Between a wheelchair's lift column and its tilting seat sits one bracket. Coordinates: x forward, y left, z up, from the floor under the drive axle.

Below is the column's head plate, top at z 416, with M8 threads at x -186 and -114, y ±60. A 65 mm tube stands up through it at x -150 to z 474. The seat turns through 45 degrees on a 14 mm axle at x -320, z 454, in bushes of 18 outside, one at each side. The seat's channel, 188 wide, must pass between the sides. The tilt actuator pushes on a 24 mm cross pin at x -220, z 374, and stands outside on the left at y 124.

Its full force is 6 kN, and the left bush then pulls with about 6.4 kN. A plastic cover lies below at z 345 and must not be touched. Outside each side wall a rubber flap covers the gap that closes as the seat comes down; M5 screws hold it to the bracket at x -215 and -135, z 401.

One per chair, 3,000 a year.

Two pivots behind and a flat seat in front suggest a channel, open downward. It is laser-cut and folded from 5 mm S355, 200 wide outside. Inside it measures 190, so the seat's channel has 1 mm at each side.

The top lies on the head plate with four M8 holes and a 77 mm opening for the tube. Only the side walls go back to the axle: they rise above the top there, and in the flat sheet that height is cut from where the top would run on. They stop at z 350, 5 above the cover.

The left wall carries most of the force, and its throat under the pivot is the weak place. It has a 32 mm radius, and behind the top each bend runs out on a 28 mm taper, so no relief notch cuts into the wall. I estimate 344 MPa there at 6 kN, against a yield of 355. That is thin and must be strain-gauged.

The bush presses on 18 x 5 mm: 71 MPa. The pivot holes are reamed in line after the cross pin is welded in. The edges of the flaps' M5 holes lie only 5 mm below the bends, so these holes are drilled and tapped after folding.

The part in CadQuery (millimetres):

```python
"""Tilt base."""

import math
import cadquery as cq

CLEAR = {3: 3.4, 4: 4.5, 5: 5.5, 6: 6.6, 8: 9, 10: 11}
LIFT_X = -150
HOOD = (65, 3)
HOOD_Z = (404, 474)
HEAD_T = 12
HEAD_SCREWS = [(-186, -60), (-114, -60), (-186, 60), (-114, 60)]
TILT_PIVOT = (-320, 454)
TILT_FOOT = (-220, 374)
BASE_T, BASE_R, BASE_Y, BASE_X = 5, 7.5, 100, (-220, -100)
BASE_Z = HOOD_Z[0] + HEAD_T
BASE_BEND_Z, BASE_RUN_OUT = BASE_Z - BASE_R, 28  # behind the top each bend runs out on a taper, which leaves no notch in the wall that carries the pivot
BASE_WALL = [(BASE_X[1], BASE_BEND_Z), (BASE_X[1], 384, 8), (-212, 350, 30), (-306, 350, 40), (-342, 420, 40), (-340, 474, 18), (-302, 474, 18), (-285, 397, 32), (BASE_X[0] - BASE_RUN_OUT, BASE_BEND_Z)]
TILT_BUSH_D = 18
GUARD_SCREWS = [(-215, 401), (-135, 401)]
ANCHOR_D = 24


def make_channel():
    """The top with its two bends, open downward."""
    (rear, fore), bend_y = BASE_X, BASE_Y - BASE_T - BASE_R
    top = BASE_Z + BASE_T
    inner = BASE_R * math.sqrt(0.5)
    outer = (BASE_R + BASE_T) * math.sqrt(0.5)
    channel = (
        cq.Workplane("YZ", origin=(fore, 0, 0))
        .moveTo(-BASE_Y, BASE_BEND_Z)
        .threePointArc((-bend_y - outer, BASE_BEND_Z + outer), (-bend_y, top))
        .lineTo(bend_y, top)
        .threePointArc((bend_y + outer, BASE_BEND_Z + outer), (BASE_Y, BASE_BEND_Z))
        .lineTo(BASE_Y - BASE_T, BASE_BEND_Z)
        .threePointArc((bend_y + inner, BASE_BEND_Z + inner), (bend_y, BASE_Z))
        .lineTo(-bend_y, BASE_Z)
        .threePointArc((-bend_y - inner, BASE_BEND_Z + inner), (-BASE_Y + BASE_T, BASE_BEND_Z))
        .close()
        .extrude(-(fore - rear + BASE_RUN_OUT))
    )
    behind = cq.Workplane("XY", origin=(rear - BASE_RUN_OUT, -bend_y, BASE_Z)).box(
        BASE_RUN_OUT, 2 * bend_y, BASE_T, centered=False
    )
    bend = cq.Plane(origin=(rear, bend_y, BASE_BEND_Z), xDir=(0, -1, 0), normal=(-1, 0, 0))
    taper = cq.Workplane(bend).rect(20, 20, centered=False).twistExtrude(BASE_RUN_OUT, 90)
    return channel.cut(behind).cut(taper).cut(taper.mirror("XZ"))


def make_wall():
    """The left wall; corners are (x, z, radius)."""
    wall = (
        cq.Workplane("XZ", origin=(0, BASE_Y, 0))
        .polyline([c[:2] for c in BASE_WALL])
        .close()
        .extrude(BASE_T)
    )
    for x, z, r in BASE_WALL[1:-1]:
        corner = cq.selectors.NearestToPointSelector((x, BASE_Y - BASE_T / 2, z))
        wall = wall.edges("|Y").edges(corner).fillet(r)
    return wall


def make_tilt_base():
    wall = make_wall()
    base = make_channel().union(wall).union(wall.mirror("XZ"))

    across = cq.Workplane("XZ", origin=(0, -BASE_Y, 0))
    base = base.copyWorkplane(across).pushPoints([TILT_PIVOT]).hole(TILT_BUSH_D)
    base = base.copyWorkplane(across).pushPoints([TILT_FOOT]).hole(ANCHOR_D + 0.3)
    base = base.copyWorkplane(across).pushPoints(GUARD_SCREWS).hole(5)

    top = cq.Workplane("XY", origin=(0, 0, BASE_Z + BASE_T))
    base = base.copyWorkplane(top).pushPoints(HEAD_SCREWS).hole(CLEAR[8])
    base = base.copyWorkplane(top).pushPoints([(LIFT_X, 0)]).hole(HOOD[0] + 12)
    return base


result = make_tilt_base()
```
